Each swinging or tilting joint of a monitor arm turns about one of these. Heights count from the outer face of the lower cheek.

1. It is the journal for plastic bushes with a 15 mm bore.
2. In a fork, the cheeks' outer faces are at 0 and 41.5 mm. The lower hole is round, 15.1 mm; the upper one, in a 3 mm cheek, also has two flats 13.2 mm apart.
3. In a collar, the holes are 15 mm, the seats are at 0 and 42.5 mm, and a hexagon recess below measures 19.2 mm across flats.
4. From above, an M8 × 16 screw on disc springs draws the cheeks together by up to 0.4 mm, with 2 kN. The pin must not turn with it.
5. At overload each bush presses sideways with 2 kN, 6.7 mm from the cheek's middle.
6. Indoors; 160,000 a year.

One pin should serve both kinds of joint, so it has two ways of not turning: a 19 mm hexagon head for the collar's recess, and two flats 13 mm apart at the tip for the fork.

The journal is 14.9 mm across. It is 40.5 mm long, 1 mm short of the fork's outer face, so the screw still pulls on the cheek after the joint has closed by 0.4 mm. The flats run 3.5 mm down the tip, starting below the upper cheek, and let that cheek move inward.

The tip is drilled 24 mm deep and tapped M8 for 19 mm, more than the screw reaches. Around that hole the bush's push gives 2,000 × 6.7 / 298 = 45 MPa, which is low for steel.

It is cold headed from C10C, like a hexagon bolt with the flats formed in the die, then drilled, tapped and zinc plated.

The part in FreeCAD (millimetres):

```python
"""Pivot pin. The journal of a barrel, tapped for the pivot bolt; z = 0 is under its head. Flats key it in a fork, the head in a lug"""

import math

import FreeCAD as App
import Part
from FreeCAD import Vector

PIN_HOLE = 15
PIN_D, PIN_L, PIN_FLATS, PIN_TIP, PIN_HEAD, PIN_HEAD_T = PIN_HOLE - 0.1, 40.5, 13, 3.5, 19, 4
BOLT = 8
BOLT_CORE = 6.8
THREAD_L = 19
CORE_L = 24

head_r = PIN_HEAD / 2 / math.cos(math.pi / 6)
corners = [
    Vector(head_r * math.cos(i * math.pi / 3), head_r * math.sin(i * math.pi / 3), -PIN_HEAD_T)
    for i in range(6)
]
head = Part.Face(Part.makePolygon(corners + corners[:1])).extrude(Vector(0, 0, PIN_HEAD_T))

pin = Part.makeCylinder(PIN_D / 2, PIN_L)
top = max(pin.Faces, key=lambda f: f.CenterOfMass.z)
pin = pin.makeChamfer(0.4, top.Edges).fuse(head)

for y in (PIN_FLATS / 2, -PIN_FLATS / 2 - 2):
    pin = pin.cut(Part.makeBox(PIN_D, 2, PIN_TIP, Vector(-PIN_D / 2, y, PIN_L - PIN_TIP)))

pin = pin.cut(Part.makeCylinder(BOLT_CORE / 2, CORE_L, Vector(0, 0, PIN_L - CORE_L)))
pin = pin.cut(Part.makeCylinder(BOLT / 2, THREAD_L, Vector(0, 0, PIN_L - THREAD_L)))

result = pin.removeSplitter()
Part.show(result)
```
